Thirty patrol vehicles a year need a fixed roof skin ahead of their drone hatch. Measure from the axis of a camera mast, whose drive, 170 mm across, must pass through the skin.

The skin covers an opening that reaches 425 mm forward and 571 to each side. A raised rim surrounds it, and the skin must overlap that rim to shed rain. Behind, it meets two hatch leaves. Their front edge runs from 463 mm back, at 205 sideways, to 613 back at 582 sideways, and must stay free to lift. The roof is level with the leaves at the rear and falls forward at 6.5 degrees. Two bars, 40 mm wide and 400 long, support it at ±145. The mast stands on the skin with a foot about 580 mm across, and weighs about 4.6 kg, through 3 g bumps. The sun heats it to 70 °C.

Thirty a year will not pay for a pressing die, so the skin is thermoformed on a single-sided tool, trimmed on the router and painted. ASA stands up to sunlight.

The shape is shallow, with edges that drop by little more than 40 mm, so the 5 mm sheet thins little. The edge leans by about 6 mm over 14 to 17, some 20 degrees, and lifts off the tool straight up. Turned down, it stiffens the rim and carries rain past the opening, which it overlaps by about 20 mm at the sides.

The rear edge follows the leaves in a shallow trapezium. The surface is level there and bends gently into the 6.5 degree fall. A 230 mm hole lets the mast's drive through with 30 mm all round. The mast's foot lands up to about 125 mm outside the supporting bars, so its 4.6 kg, about 135 N at 3 g, crosses that much skin to reach them. An elastic bond to the bars lets the skin grow with heat.

CAD program (build123d, mm):

```python
"""Roof panel, as it lies in the vehicle.

The nose points to -y, z is the height above the ground, and the mast's axis stands at x = 0, y = -803.
Of the body panels tabled below, only the roof is built.
"""

import math
from functools import cache
from build123d import *
from build123d.topology import SkipClean

NOSE_TOP = 750
WALL = 5
RUN_ON = 14  # formed past the trim line
BOND = 0.1  # an elastic polyurethane bead of 3 between a panel and its frame, drawn as a film
DECK_Z, KNEE_Y, RAKE = 1375, -356, 6.5  # the pod's top is level behind the knee and falls toward the nose
ROOF_RISE, ROOF_Z = 70, 1429  # the roof above the raked deck, and its level part
MAST_Y, PLINTH_Z = -803, 1473
HIP_X, HIP_Z, CREASE_X, OPENING_X = 920, 1195, 668, 555  # the flank's slope, and the drone bay's opening
BAND_X, BAND_Y = 850, 1390  # upright band of the waist, at the sides and at the rear
SILL_Z, NOSE_Y, LAMP_Y = 665, -1690, -1222


def raked(x, y, rise=0.0):
    """The point at x, y that lies `rise` above the raked deck."""
    return x, y, DECK_Z + (y - KNEE_Y) * math.tan(math.radians(RAKE)) + rise / math.cos(math.radians(RAKE))


def round_mast(radius, angle):
    return radius * math.sin(math.radians(angle)), MAST_Y - radius * math.cos(math.radians(angle))


HOOD = [  # chin, brow, bevel, land, opening
    (200, (330, -1385, 937), (340, -1380, 1224), raked(350, -1335), raked(340, -1312), raked(215, -1190)),
    (55, (724, -1272, 944), (754, -1266, 1240), (770, -1196, 1285), raked(590, -1025), raked(440, -940)),
    (70, (910, -985, 1105), (890, -1005, 1250), (868, -990, 1308), raked(650, -880), raked(505, -830)),
    (45, (932, -830, 1152), (897, -835, 1255), (866, -835, 1326), raked(690, -760), raked(OPENING_X, -710)),
    (0, (930, -722, 1160), (915, -702, 1200), (672, -368, 1373), raked(625, -364), raked(OPENING_X, -364))]
HOOD_BLENDS, HOOD_PULL = (0, 17, 24, 10, 0), (0, -0.62, 1)
FLANK = [  # lower edge, hip, crease, rear deck, land, opening
    (0, (930, -715, 1160), (HIP_X, -700, HIP_Z), (CREASE_X, KNEE_Y, DECK_Z), (640, KNEE_Y, DECK_Z), (615, KNEE_Y, DECK_Z), (OPENING_X, KNEE_Y, DECK_Z)),
    (20, (930, 890, 1160), (HIP_X, 890, HIP_Z), (CREASE_X, 890, DECK_Z), (640, 890, DECK_Z), (615, 880, DECK_Z), (OPENING_X, 780, DECK_Z)),
    (50, (930, 1020, 1160), (HIP_X, 1015, HIP_Z), (668, 1010, 1384), (615, 950, 1404), (585, 905, DECK_Z), (520, 810, DECK_Z)),
    (110, (728, 1462, 1296), (718, 1454, 1330), (655, 1420, 1380), (480, 985, 1414), (470, 945, DECK_Z), (430, 850, DECK_Z)),
    (200, (300, 1592, 1296), (298, 1580, 1335), (280, 1545, 1388), (230, 1030, 1428), (228, 985, DECK_Z), (215, 900, DECK_Z)),
    (0, (0.5, 1592, 1296), (0.5, 1580, 1335), (0.5, 1545, 1388), (0.5, 1030, 1428), (0.5, 985, DECK_Z), (0.5, 900, DECK_Z))]
FLANK_BLENDS = (0, 17, 20, 10, 8, 0)
FASCIA = [  # lower flange, lamp pocket, upper flange
    (60, (200, -1368, 992), (200, -1368, 1016), (200, -1359, 1046), (200, -1359, 1148), (200, -1364, 1176), (200, -1364, 1200)),
    (15, (315, -1355, 992), (310, -1356, 1016), (320, -1347, 1046), (370, -1338, 1148), (375, -1346, 1176), (375, -1346, 1200)),
    (15, (405, -1341, 992), (400, -1342, 1018), (420, -1290, 1048), (430, -1290, 1156), (430, -1336, 1180), (440, -1335, 1200)),
    (15, (490, -1320, 992), (480, -1322, 1020), (485, LAMP_Y, 1056), (470, LAMP_Y, 1166), (475, -1326, 1188), (490, -1323, 1208)),
    (20, (688, -1262, 1002), (688, -1262, 1028), (686, LAMP_Y, 1056), (700, LAMP_Y, 1166), (720, -1256, 1186), (724, -1256, 1206)),
    (0, (760, -1204, 1004), (758, -1204, 1030), (746, -1186, 1058), (760, -1172, 1166), (776, -1188, 1190), (776, -1188, 1212))]
FASCIA_BLENDS = (0, 12, 10, 10, 12, 0)
SURROUND_EDGE = [(190, 325, -1308, 25), (230, 655, -800, 72), (0, 655, KNEE_Y - 2, 90)]  # blend, x, y, and the way its section faces
SURROUND_SECTION = [(0, WALL), (22, WALL), (58, 23), (88, 23)]  # inward from the edge, height
SURROUND = [(blend, *[raked(x - u * math.sin(math.radians(a)), y + u * math.cos(math.radians(a)), h + BOND) for u, h in SURROUND_SECTION]) for blend, x, y, a in SURROUND_EDGE]
ROOF = [  # edge, shoulder, bevel, field, opening for the mast
    (150, raked(292, -1262, 28), raked(290, -1256, 44), raked(266, -1188, ROOF_RISE), raked(150, -1050, ROOF_RISE), raked(*round_mast(110, 20), ROOF_RISE)),
    (200, raked(592, -800, 31), raked(586, -798, 48), raked(530, -780, ROOF_RISE), raked(330, -800, ROOF_RISE), raked(*round_mast(110, 70), ROOF_RISE)),
    (40, (592, -500, 1402), (586, -500, 1416), (534, -500, ROOF_Z), (330, -500, ROOF_Z), raked(*round_mast(110, 115), ROOF_RISE)),
    (36, (592, -186, 1405), (586, -196, 1418), (540, -264, ROOF_Z), (240, -500, ROOF_Z), raked(*round_mast(110, 140), ROOF_RISE)),
    (30, (200, -345, 1403), (201, -351, 1418), (205, -378, ROOF_Z), (110, -500, ROOF_Z), raked(*round_mast(110, 165), ROOF_RISE))]
ROOF_BLENDS = (0, 14, 12, 15, 0)
LEAF = [(blend, (x, front, z), (x, rear, z)) for blend, x, front, rear, z in (
    (0, 2, -340, 965, ROOF_Z), (90, 205, -340, 965, ROOF_Z), (80, 450, -242, 918, ROOF_Z), (13, 582, -190, 850, ROOF_Z), (0, 591, -186, 845, 1403))]
FOOT = ROOF_RISE + BOND + WALL
PLINTH = [  # flange, foot, crown, opening for the mast
    (130, raked(135, -1085, FOOT), raked(128, -1066, FOOT), (112, -1024, PLINTH_Z), (*round_mast(48, 27), PLINTH_Z)),
    (18, raked(274, -945, FOOT), raked(258, -936, FOOT), (226, -915, PLINTH_Z), (*round_mast(48, 62), PLINTH_Z)),
    (18, raked(292, -835, FOOT), raked(274, -834, FOOT), (252, -830, PLINTH_Z), (*round_mast(48, 86), PLINTH_Z)),
    (30, raked(250, -595, FOOT), raked(233, -606, FOOT), (212, -620, PLINTH_Z), (*round_mast(48, 130), PLINTH_Z)),
    (110, raked(120, -522, FOOT), raked(114, -540, FOOT), (105, -565, PLINTH_Z), (*round_mast(48, 156), PLINTH_Z))]
PLINTH_BLENDS = (0, 4, 10, 0)
WAIST_FRONT = [  # top edge, band, band's foot, knuckle, foot
    (190, (325, -1366, 940), (325, -1343, 922), (325, -1320, 900), (325, -1234, 812), (325, -1170, 772)),
    (0, (706, -1256, 945), (686, -1238, 926), (650, -1224, 900), (488, -1220, 810), (470, -1162, 732))]
WAIST_SIDE = [
    (0, (715, -1250, 951), (692, -1232, 930), (656, -1218, 903), (494, -1214, 811), (476, -1157, 731)),
    (60, (893, -980, 1104), (838, -970, 1045), (832, -970, 945), (690, -950, 805), (545, -945, 720)),
    (40, (916, -815, 1153), (BAND_X, -800, 1080), (BAND_X, -800, 970), (745, -800, 828), (630, -800, 700)),
    (20, (918, -520, 1159), (BAND_X, -520, 1080), (BAND_X, -520, 970), (808, -490, 863), (735, -555, 674)),
    (20, (918, 490, 1159), (BAND_X, 490, 1080), (BAND_X, 490, 970), (816, 490, 885), (735, 490, 674)),
    (20, (918, 580, 1159), (BAND_X, 580, 1080), (BAND_X, 580, 970), (770, 580, 885), (700, 580, 678)),
    (50, (918, 1005, 1159), (BAND_X, 940, 1080), (BAND_X, 940, 970), (660, 920, 876), (555, 915, 726)),
    (0, (880, 1096, 1183), (790, 1080, 1108), (782, 1080, 964), (625, 1030, 872), (528, 1000, 738))]
WAIST_REAR = [
    (0, (877, 1103, 1185), (787, 1087, 1109), (779, 1087, 964), (623, 1037, 872), (526, 1007, 739)),
    (60, (716, 1448, 1294), (650, BAND_Y, 1170), (630, BAND_Y, 950), (540, 1300, 860), (465, 1200, 765)),
    (200, (295, 1578, 1294), (295, BAND_Y, 1170), (295, BAND_Y, 950), (280, 1320, 850), (260, 1240, 772))]
WAIST_BLENDS = (0, 10, 14, 14, 0)
NOSE = [  # from the chin over the top: raised centre, its foot, edge, lip
    (0, (160, -1678, 268), (205, -1678, 268), (305, -1668, 268), (368, -1620, 268)),
    (10, (168, -1678, 292), (215, -1678, 292), (306, -1668, 292), (368, -1619, 292)),
    (20, (190, NOSE_Y, 356), (234, -1676, 356), (309, -1665, 356), (369, -1616, 356)),
    (25, (196, NOSE_Y, 627), (236, -1663, 645), (328, -1657, 660), (386, -1610, 628)),
    (25, (185, -1602, 716), (222, -1602, 704), (372, -1592, 706), (425, -1565, 660)),
    (25, (160, -1560, 722), (205, -1560, 722), (410, -1545, 722), (460, -1528, 676)),
    (60, (160, -1420, 760), (250, -1420, 760), (512, -1421, 750), (545, -1436, 696)),
    (40, (160, -1280, NOSE_TOP), (250, -1280, NOSE_TOP), (544, -1250, 704), (568, -1255, 654)),
    (30, (160, -1000, NOSE_TOP), (250, -990, 746), (505, -904, 712), (531, -930, 658)),
    (0, (480, -700, 672), (580, -692, 668), (775, -676, 665), (812, -695, 615))]
NOSE_BLENDS = (14, 12, 20, 0)
SILL_SECTION = [(665, SILL_Z), (835, SILL_Z), (884, 618), (884, 592), (875, 578), (879, 525), (867, 505), (867, 372), (880, 345), (878, 290)]
SILL_BLENDS = (0, 12, 12, 8, 6, 10, 8, 10, 12, 0)
SILL = [(blend, *[(x - tuck * (k > 0), y, z) for k, (x, z) in enumerate(SILL_SECTION)]) for blend, y, tuck in ((0, -668, 62), (30, -590, 0), (30, 590, 0), (0, 668, 62))]
X = Vector(1, 0, 0)
Y = Vector(0, 1, 0)


def blended(points, lengths, closed=False):
    """Control points of a polyline whose corners are blended: on the curve and handle by turns."""
    count, out = len(points), [] if closed else [points[0]]
    for k in range(count) if closed else range(1, count - 1):
        ends = []
        for other in (k - 1, (k + 1) % count):
            side = points[other] - points[k]
            ends.append(points[k] + side * min(lengths[k] / side.length, 0.85 * lengths[k] / (lengths[k] + max(lengths[other], 5))))
        out += [(p + ends[0]) / 2 for p in out[-1:]] + [ends[0], points[k], ends[1]]
    last = out[0] if closed else points[-1]
    return out + [(out[-1] + last) / 2, last]


def across(net):
    return [list(row) for row in zip(*net)]


def on_curve(net):
    return [[(r[k - 1] + p * 2 + r[k + 1]) / 4 if k % 2 else p for k, p in enumerate(r)] for r in net]


def to_handles(net):
    return [[p * 2 - (r[k - 1] + r[k + 1]) / 2 if k % 2 else p for k, p in enumerate(r)] for r in net]


def both_sides(sections):
    """The sections of one side, led by their mirror images."""
    return [(s[0], *[(-x, y, z) for x, y, z in s[1:]]) for s in reversed(sections)] + sections


def run_on(row, length=RUN_ON):
    """A row of control points, carried on past both of its ends into the scrap."""
    first, last = (row[k] + (row[k] - row[m]).normalized() * length for k, m in ((0, 2), (-1, -3)))
    return [first, (first + row[2]) / 2, *row[2:-2], (last + row[-3]) / 2, last] if len(row) > 3 else [first, row[1], last]


def inner_net(outer, pull, closed):
    """The face that lies one wall inside the outer one."""
    along_section, along_rail = across(on_curve(across(outer))), on_curve(outer)
    rows, columns, inner = len(outer) - 1, len(outer[0]) - 1, on_curve(along_section)
    for i in range(rows + 1):
        before, after = ((i - 1) % rows, (i + 1) % rows) if closed else (max(i - 1, 0), min(i + 1, rows))
        for j in range(columns + 1):
            normal = (along_section[i][min(j + 1, columns)] - along_section[i][max(j - 1, 0)]).cross(along_rail[after][j] - along_rail[before][j]).normalized()
            inner[i][j] -= normal * math.copysign(WALL, normal.dot(Vector(pull)))
    return across(to_handles(across(to_handles(inner))))


def panel_nets(sections, blends, pull, closed=False, past_ends=RUN_ON):
    """The outer and the inner face of a panel as formed, and the line on which it is trimmed."""
    lengths = [s[0] for s in sections]
    outer = [blended(s, blends) for s in across([blended([Vector(p) for p in rail], lengths, closed) for rail in across([s[1:] for s in sections])])]
    inner = inner_net(outer, pull, closed)
    rows, columns = len(outer) - 1, len(outer[0]) - 1
    stations = range(1, rows, 4) if closed else [0, *range(3, rows, 4), rows]
    knuckles = [0, *range(3, columns, 4), columns]

    def corner(i, j):
        """The point of the outer or of the inner face, whichever lies further in as seen along the pull."""
        inward = outer[i if closed else min(max(i, 1), rows - 1)][min(max(j, 1), columns - 1)] - outer[i][j]
        return inner[i][j] if inward.cross(Vector(pull)).dot((inner[i][j] - outer[i][j]).cross(Vector(pull))) > 0 else outer[i][j]

    lengths, blends = [0.9 * v for v in lengths], [0.9 * v for v in blends]
    line = blended([corner(i, 0) for i in stations], lengths, closed)
    if not closed:
        line += blended([corner(rows, j) for j in knuckles], blends)[1:]
        line += blended([corner(i, columns) for i in stations], lengths)[-2::-1] + blended([corner(0, j) for j in knuckles], blends)[-2::-1]
    blank = [run_on(row)[:2] + row[2:] for row in outer] if closed else [run_on(row) for row in across([run_on(rail, past_ends) for rail in across(outer)])]
    return blank, inner_net(blank, pull, closed), line


def patches(net):
    return [Face.make_bezier_surface([row[j:j + 3] for row in net[i:i + 3]]) for i in range(0, len(net) - 1, 2) for j in range(0, len(net[0]) - 1, 2)]


@cache
def panel(name):
    """A formed panel, trimmed along its pull."""
    pull, closed = FORMS[name][2], any(FORMS[name][3:4])
    outer, inner, line = panel_nets(*FORMS[name])
    rims = [[across(outer)[k], across(inner)[k]] for k in (0, -1)] + [[outer[k], inner[k]] for k in (0, -1) if not closed]
    view = Plane(line[0], z_dir=pull).offset(-800)
    line = [p.project_to_plane(view) for p in line]
    outline = Face(Wire([Edge.make_bezier(*line[k:k + 3]) for k in range(0, len(line) - 1, 2)]))
    with SkipClean(), BuildPart() as shell:
        add(Solid(Shell([face for net in (outer, inner, *rims) for face in patches(net)])).fix(), clean=False)
        extrude(outline, 1600, dir=view.z_dir, clean=False, mode=Mode.INTERSECT)
    return shell.part


def form_plane(name, side=1):
    """The base of a panel's forming tool, as it lies in the vehicle."""
    x, y, z = FORMS[name][2]
    pull = Vector(side * x, y, z)
    return Plane(Plane((0, 0, 0), Y.cross(pull) if x else X, pull).location * Rot(0, 0, side * LAY.get(name, 0)))


def formed(name, cuts=()):
    """A panel with its holes and openings, as it lies on its tool."""
    trimmed = panel(name)
    with SkipClean(), BuildPart() as shell, Locations(form_plane(name).location.inverse()):
        add(trimmed, clean=False)
        if cuts:
            add(cuts, clean=False, mode=Mode.SUBTRACT)
    return shell.part


FORMS = {  # sections, blends along a section, pull of the forming tool, closed ring, scrap past the ends
    "hood": (both_sides(HOOD), HOOD_BLENDS, HOOD_PULL, False, 3 * RUN_ON),
    "flank": (FLANK, FLANK_BLENDS, (0, 0, 1)),
    "fascia": (both_sides(FASCIA), FASCIA_BLENDS, (0, -1, 0)),
    "surround": (both_sides(SURROUND), (0, 5, 12, 0), (0, 0, 1)),
    "roof": (both_sides(ROOF), ROOF_BLENDS, (0, 0, 1), True),
    "leaf": (LEAF, (0, 0), (0, 0, 1)),
    "plinth": (both_sides(PLINTH), PLINTH_BLENDS, (0, 0, 1), True),
    "waist front": (both_sides(WAIST_FRONT), WAIST_BLENDS, (0, -1, -1.2)),
    "waist side": (WAIST_SIDE, WAIST_BLENDS, (1, 0, -0.5)),
    "waist rear": (both_sides(WAIST_REAR[::-1]), WAIST_BLENDS, (0, 1, -0.6)),
    "nose": ([(s[0], *[(-x, y, z) for x, y, z in s[:0:-1]], *s[1:]) for s in NOSE], NOSE_BLENDS[::-1] + NOSE_BLENDS, (0, -0.37, 1)),
    "sill": (SILL, SILL_BLENDS, (1, 0, 0.6))}
LAY = {"flank": 84, "waist side": 108, "waist rear": 28, "sill": 100}  # these panels lie askew on their sheets


def mast_opening(diameter):
    return Face(Wire.make_circle(diameter / 2, Plane((0, MAST_Y, PLINTH_Z))))


ROOF_OPENING = 230
name = "roof"
opening = mast_opening(ROOF_OPENING)

result = formed(name, [extrude(opening, 150, both=True)])
```
